A spraying drone needs a tank for 40 litres of pesticide or liquid fertiliser, 40 kg at most. From the frame's centre, y aft and z up, it hangs between beams whose inner sides are at x = ±180 and whose tops are at z = 30, with pumps ahead at y = -204 and a battery behind at y = 88; above the frame it may run forward to y = -249. It rests on four pads with upper faces at z = 48, each with two M5 screws at x = ±178, 28 mm apart about y = -160 and 26, which enter threaded bosses of 14 mm with a 2 mm flange. The outlet's seal needs a 25 mm hole in a 3 mm wall at y = -100 in the floor, with two such bosses at x = ±30; the left side needs a filler for a 122 x 6 mm threaded cap and a 94 mm strainer. The ground is at z = -570, and the load reaches 1.9 g. 300 a year.

The space is narrow between the beams and free above them, so the tank is a deep body with a wider shoulder on top. The body is 330 mm wide and reaches down to z = -320. The shoulder spreads to 378 mm over the beams and carries the load, 40 kg of liquid and 2 kg of tank: 42 kg x 9.81 x 1.9 / 4 = 196 N at each of four lugs. Liquid fertiliser weighs up to 1.3 kg a litre, and a full tank of it 52 kg, which is too much: only 30 litres of it, or 39 kg, may be filled in, and a label beside the filler must say so.

HDPE stands up to the chemicals. Rotational moulding makes this hollow shape in one piece without a core, with an even 3 mm wall, and its simple mould suits 300 a year. The mould parts through the filler neck. The lugs stand out only 4 mm, less than the tank shrinks, so they come out of the mould without slides.

The neck leans 14° to the left, toward the person filling, and has the cap's thread moulded on. Sloping lower edges lead the last liquid to the floor and its outlet. The outlet's spigot stands 5 mm above the flat floor inside, so about 199 x 203 x 5 mm = 0.2 litre stays behind, and the tank must be rinsed after use. The filler opening, the outlet and the boss holes are cut afterwards in a jig, where they come out truer than in the moulding.

CAD program (FreeCAD, mm):

```python
"""Tank."""

import FreeCAD as App
import Part
from FreeCAD import Vector
import math

Z = Vector(0, 0, 1)
SIDES = (1, -1)
MODULE_Y = (-160, 26)
TANK_WALL, TANK_BLEND, TANK_SEAT, TANK_FLOOR, TANK_REAR, TANK_NOSE = 3, 4, 50, -320, 74, -196
NECK_AT, NECK_TILT, NECK_D, NECK_OPENING = (126, -27, 219), 14, 118, 94
NECK_PITCH, NECK_TURNS, NECK_THREAD_Z = 6, 1.5, -18  # right-handed neck thread 122 x 6
THREAD_H = 2
THREAD_CREST = 2
THREAD_FLANK = 15
OUTLET_Y = -100
OUTLET_HOLE = 25
OUTLET_SCREW_X = 30
TANK_CORNER, TANK_HALF, TANK_ROUND = ((165, -8), (108, 72)), 189, 36
LUG_X, LUG_H = TANK_HALF + 4, 28  # the lugs stand out by less than the tank shrinks, and so leave the mould
BOSS_X = 178
BOSS_D = 14
BOSS_SCREW_Y = 14


def sin(angle):
    return math.sin(math.radians(angle))


def cos(angle):
    return math.cos(math.radians(angle))


def both_sides(half):
    """An outline from its half at +x."""
    return [*half, *((-c[0], *c[1:]) for c in reversed(half) if c[0])]


def drill(body, holes):
    return body.cut([Part.makeCylinder(d / 2, depth, at, along) for at, along, d, depth in holes])


def round_corner(before, corner, after, radius):
    """Start, middle and end of the arc that rounds a corner."""
    back, on = (before - corner).normalize(), (after - corner).normalize()
    half = back.getAngle(on) / 2
    reach = radius / math.tan(half)
    return corner + back * reach, corner + (back + on).normalize() * (radius / math.sin(half) - radius), corner + on * reach


def outline(corners):
    """A face in the XZ plane through corners (x, z) or (x, z, radius)."""
    points = [Vector(c[0], 0, c[1]) for c in corners]
    turns = [round_corner(points[k - 1], p, points[(k + 1) % len(points)], c[2]) if len(c) == 3 else (p,)
             for k, (p, c) in enumerate(zip(points, corners))]
    edges = []
    for turn, following in zip(turns, turns[1:] + turns[:1]):
        if len(turn) == 3:
            edges.append(Part.Arc(*turn).toShape())
        if (following[0] - turn[-1]).Length > 1e-6:
            edges.append(Part.LineSegment(turn[-1], following[0]).toShape())
    return Part.Face(Part.Wire(edges))


def wall_plane(a, b, height, lean):
    """Point and outward normal of a wall that stands on the line a to b and leans in."""
    out = Vector(b[0] - a[0], b[1] - a[1], 0).cross(Z).normalize()
    return Vector(a[0], a[1], height), out * cos(lean) + Z * sin(lean)


def slope(point, rise_x=0.0, rise_y=0.0, up=1):
    """Point and outward normal of a roof, or with up = -1 of a floor."""
    return Vector(*point), Vector(-rise_x, -rise_y, 1).normalize() * up


def trim(body, point, normal):
    """Cuts off all that lies beyond a plane."""
    return body.cut(Part.makeCylinder(2000, 2000, point, normal)).Solids[0]


def faceted(half, height, lean, roofs, radius, inset=0.0):
    """A body with flat facets and rounded edges, the same on both sides of x = 0. half: its plan at that height, front to rear."""
    plan = both_sides(half)
    planes = [wall_plane(a, b, height, lean) for a, b in zip(plan, plan[1:] + plan[:1])] + roofs
    planes += [(Vector(-p.x, p.y, p.z), Vector(-n.x, n.y, n.z)) for p, n in roofs if abs(n.x) > 1e-6]
    core = Part.makeBox(1200, 1200, 1200, Vector(-600, -600, -600))
    for point, normal in planes:
        core = trim(core, point - normal * radius, normal)
    return Part.makeSolid(core.makeOffsetShape(radius - inset, 0.0001, inter=True))


def turned(profile):
    """Revolves (radius, z) corners about z."""
    face = outline(profile).rotated(Vector(0, 0, 0), Z, -90)  # the seam lies at -y
    return Part.makeSolid(face.revolve(Vector(0, 0, 0), Z, 360))


NECK = App.Placement(Vector(*NECK_AT), App.Rotation(Vector(0, 1, 0), NECK_TILT))


def creases(body):
    """The edges where faces meet at an angle."""
    found = []
    for edge in body.Edges:
        pair = body.ancestorsOfType(edge, Part.Face)
        if len(pair) == 2:
            middle = edge.valueAt((edge.FirstParameter + edge.LastParameter) / 2)
            a, b = [face.normalAt(*face.Surface.parameter(middle)) for face in pair]
            if a.getAngle(b) > math.radians(2):
                found.append(edge)
    return found


def tank_body(inset):
    """The tank as if it were solid, or with inset the room in it."""
    lower = faceted([(112, TANK_NOSE), (165, -148), *TANK_CORNER], 0, 0,
                    [slope((0, 0, 100)), slope((0, 0, TANK_FLOOR), up=-1), slope((165, 0, -262), 0.9, up=-1),
                     slope((0, TANK_REAR, -270), 0, 0.8, up=-1)], 12, inset)
    dome = faceted([(100, -243), (TANK_HALF, -118), (TANK_HALF, 38), (166, TANK_REAR + 2)], TANK_SEAT, 1,
                   [slope((0, 0, 0), up=-1), slope((0, -40, 199), 0, -0.05), slope((0, -110, 196), 0, 0.16), slope((110, 0, 194), -0.2),
                    slope((188, 0, 158), -0.9), slope((0, -242, 128), 0, 0.9), slope((0, TANK_REAR, 168), 0, -0.7)], TANK_ROUND, inset)
    trough = faceted([(26, -300), (14, -30)], 186, -62, [slope((0, -100, 186), 0, 0.04, up=-1), slope((0, 0, 290))], 40, -inset)

    shoulder = trim(dome, Vector(0, 0, TANK_SEAT + 3 + inset), Vector(0, 0, -1))
    bottom = min(shoulder.Faces, key=lambda face: face.CenterOfMass.z)
    shoulder = shoulder.makeFillet(12 - inset, bottom.Edges)
    shoulder = shoulder.cut(trough)
    shoulder = shoulder.makeFillet(14 - inset, creases(shoulder))

    ends = [slope((0, 0, TANK_SEAT), up=-1), slope((LUG_X, 0, TANK_SEAT + LUG_H), -0.25)]
    lugs = [faceted(plan, TANK_SEAT, 0, ends, 6, inset) for plan in ([(LUG_X - 8, -189), (LUG_X, -181), (LUG_X, -112), (130, -80)],
                                                                     [(130, -26), (LUG_X, 0), (LUG_X, 54), (130, 60)])]
    neck, foot, step = NECK_D / 2 - inset, NECK_D / 2 + 9 - inset, inset * math.tan(math.pi / 8)
    filler = turned([(0, -77), (foot, -77), (foot, -35 - step, 8 - inset), (neck, -26 - step), (neck, -inset, 6 - inset), (0, -inset)])
    filler = filler.transformed(NECK.toMatrix())

    tank = shoulder
    for bodies in (lugs, [lower], [filler]):
        tank = tank.fuse(bodies).removeSplitter()
        edges = [edge for edge in creases(tank) if edge.Length < 2 * NECK_D or bodies[0] is not filler]
        tank = tank.makeFillet(TANK_BLEND + inset, edges)
    return tank


def neck_thread(low, turns, play=0):
    """The ridge on the neck, or with play the groove for it; it starts at +x and this height."""
    crest, root = NECK_D / 2 + THREAD_H + play, NECK_D / 2 - 0.5
    tip = (THREAD_CREST + play) / 2
    foot = tip + (crest - root) * sin(THREAD_FLANK) / cos(THREAD_FLANK)
    section = outline([(root, low - foot), (crest, low - tip), (crest, low + tip), (root, low + foot)])
    helix = Part.makeHelix(NECK_PITCH, turns * NECK_PITCH, NECK_D / 2)
    helix.translate(Vector(0, 0, low))
    return Part.Wire(helix.Edges).makePipeShell([section.OuterWire], True, True)


# at, along, diameter, depth
TANK_HOLES = [(Vector(0, OUTLET_Y, TANK_FLOOR), Z, OUTLET_HOLE, TANK_WALL + 1),
              *((Vector(s * OUTLET_SCREW_X, OUTLET_Y, TANK_FLOOR), Z, BOSS_D, TANK_WALL + 1) for s in SIDES),
              (NECK.Base, NECK.Rotation.multVec(Vector(0, 0, -1)), NECK_OPENING, TANK_WALL + 1),
              *((Vector(side * BOSS_X, y + s * BOSS_SCREW_Y, TANK_SEAT), Z, BOSS_D, TANK_WALL + 1)
                for side in SIDES for y in MODULE_Y for s in SIDES)]

tank = tank_body(0).fuse(neck_thread(NECK_THREAD_Z, NECK_TURNS).transformed(NECK.toMatrix()))
tank = tank.cut(tank_body(TANK_WALL))
tank = drill(tank, TANK_HOLES)

result = tank
Part.show(result)
```
